- Larger half of a compound gear in a servo. It takes drive from one pinion and passes it to another fixed in its centre.
- Datum: z = 0 at the lower edge of its toothed face, on its own axis.
- Driving pinion: 13 teeth, module 0.3, 20 degrees, shift +0.6, at 8.7 mm centres, full teeth up to z = 1.45. A wheel below it ends at z = −0.55.
- Ratio wanted: about 3.5 to 1.
- A fixed post stands on the axis, up to 6.6 mm wide, and ends at z = 3.35.
- Driven pinion: 11 teeth, module 0.3, shift +0.4, turned down to 3.6 mm from z = 3.5 to 5.7 for the joint.
- From z = 1.95 to 8 another gear leaves a radius of 5.5 mm free.
- Peak torque 0.31 N m, both directions. Greased; 10,000 a year.

The post occupies the middle at tooth level, so the joint to the driven pinion has to sit above it. That makes the wheel a bell: teeth at the bottom, a sleeve over the post and a web on top.

The 8.7 mm centres need 58 teeth in all, so the wheel has 45, with a shift of −0.6 to match the pinion. Its face is 1.4 mm wide, and the tooth force is 0.31/0.00675 = 46 N.

The bell is 7.2 mm inside, 0.3 mm clear of the post, and 8.8 mm outside, well within the free radius. Its web is 2.2 mm thick and has a toothed hole that fits the pinion's turned-down teeth, 0.02 mm tight on their tips. The teeth carry the torque, so the press only has to hold the parts together.

Stainless 420 is turned, broached and hobbed while soft, then hardened to 50 HRC against wear.

The part in CadQuery (millimetres):

```python
"""Second wheel."""

from math import acos, cos, degrees, pi, radians, sin, tan
import cadquery as cq

STAGES = [(0.3, 9, 49, 1.2), (0.3, 13, 45, 1.4), (0.3, 11, 47, 3), (0.5, 10, 33, 5.5)]
PRESSURE_ANGLE = 20
SHIFTS = (0.4, 0.6, 0.4, 0.4)  # plus on pinions, minus on wheels; the second leaves a rim round the centre pin
TIP_SHIFT = 0.5              # beyond this a pinion's tips are turned back, or they would be pointed
BACKLASH = 0.02              # off each tooth's thickness
STUB_D = {1: 4.2, 2: 3.6, 3: 5.2}  # each pinion's teeth are turned down to this under its wheel
PRESS = 0.02
LIGHT_PRESS = 0.01
FLOAT, END_FLOAT = 0.1, 0.15  # at the three thrust faces on the centre pin; at both ends of the second gear and the output
FACE_GAP = 0.55              # between gears that pass each other: 0.2 is left when both have floated
LEAD_IN = 0.3
DECK_Z, DECK_T = 0, 3        # the deck's underside is also the motor's face
DECK_TOP = DECK_Z + DECK_T
PAD_TOP = DECK_TOP + 0.3     # the first gear's thrust face
FIRST_Z = PAD_TOP + FLOAT
SECOND_Z = FIRST_Z + STAGES[0][3] + FACE_GAP
TOWER_TOP = 8.5
SECOND_WEB_Z, SECOND_WEB_T = TOWER_TOP + END_FLOAT, 2.2
BELL_BORE, BELL_D = 7.2, 8.8  # the second wheel is a bell over the tower


def tip_d(module, teeth, shift):
    return module * (teeth + 2 + 2 * min(shift, TIP_SHIFT))


def root_d(module, teeth, shift):
    return module * (teeth - 2.5 + 2 * shift)


def flank(module, teeth, shift, tip, root, thinner):
    """One involute flank from root to tip, as (radius, degrees from the tooth's middle)."""
    alpha, pitch_r = radians(PRESSURE_ANGLE), module * teeth / 2
    base_r, involute = pitch_r * cos(alpha), lambda a: tan(a) - a
    half = (module * (pi / 2 + 2 * shift * tan(alpha)) - thinner) / (2 * pitch_r) + involute(alpha)
    start = max(base_r, root / 2 + 0.05 * module)
    radii = [start + (tip / 2 - start) * k / 4 for k in range(5)]
    return [(r, degrees(half - involute(acos(min(base_r / r, 1))))) for r in radii]


def gear_sketch(z, module, teeth, shift, tip=None, root=None, thinner=BACKLASH):
    """A spur gear's outline at height z, with a tooth on +X; each involute is drawn as two arcs."""
    tip, root = tip or tip_d(module, teeth, shift), root or root_d(module, teeth, shift)
    side, step = flank(module, teeth, shift, tip, root, thinner), 360 / teeth
    at = lambda r, a: (r * cos(radians(a)), r * sin(radians(a)))
    foot = side[0][1]
    outline = cq.Workplane("XY", origin=(0, 0, z)).moveTo(*at(side[0][0], -foot))
    for middle in (k * step for k in range(teeth)):
        rise, fall = [at(r, middle - a) for r, a in side], [at(r, middle + a) for r, a in side[::-1]]
        outline = (
            outline
            .threePointArc(rise[1], rise[2])
            .threePointArc(rise[3], rise[4])
            .threePointArc(at(tip / 2, middle), fall[0])
            .threePointArc(fall[1], fall[2])
            .threePointArc(fall[3], fall[4])
            .threePointArc(at(root / 2, middle + step / 2), at(side[0][0], middle + step - foot))
        )
    return outline.close()


def pinion_of(gear):
    """Module, teeth and shift of the pinion of the motor (0) or of a compound gear (1 to 3)."""
    return STAGES[gear][0], STAGES[gear][1], SHIFTS[gear]


def wheel_of(gear):
    """The same for the wheel of a compound gear (1 to 3) or of the output (4)."""
    return STAGES[gear - 1][0], STAGES[gear - 1][2], -SHIFTS[gear - 1]


def wheel_pilot_d(gear):
    return round((root_d(*pinion_of(gear)) + 0.15) * 20) / 20


def wheel_bore_sketch(z, gear):
    """The toothed hole by which a wheel is pressed onto its pinion's stub teeth: tight on their tips."""
    return gear_sketch(z, *pinion_of(gear), tip=STUB_D[gear] - (LIGHT_PRESS if gear == 1 else PRESS), root=wheel_pilot_d(gear), thinner=0)


SECOND_WEB = (SECOND_WEB_Z - SECOND_Z, SECOND_WEB_Z + SECOND_WEB_T - SECOND_Z)

bell = cq.Workplane("XY").circle(BELL_D / 2).extrude(SECOND_WEB[1]).faces(">Z").edges().chamfer(LEAD_IN)

result = (
    gear_sketch(0, *wheel_of(2)).extrude(STAGES[1][3])
    .union(bell)
    .cut(cq.Workplane("XY").circle(BELL_BORE / 2).extrude(SECOND_WEB[0]))
    .cut(wheel_bore_sketch(SECOND_WEB[0], 2).extrude(SECOND_WEB_T))
)
```
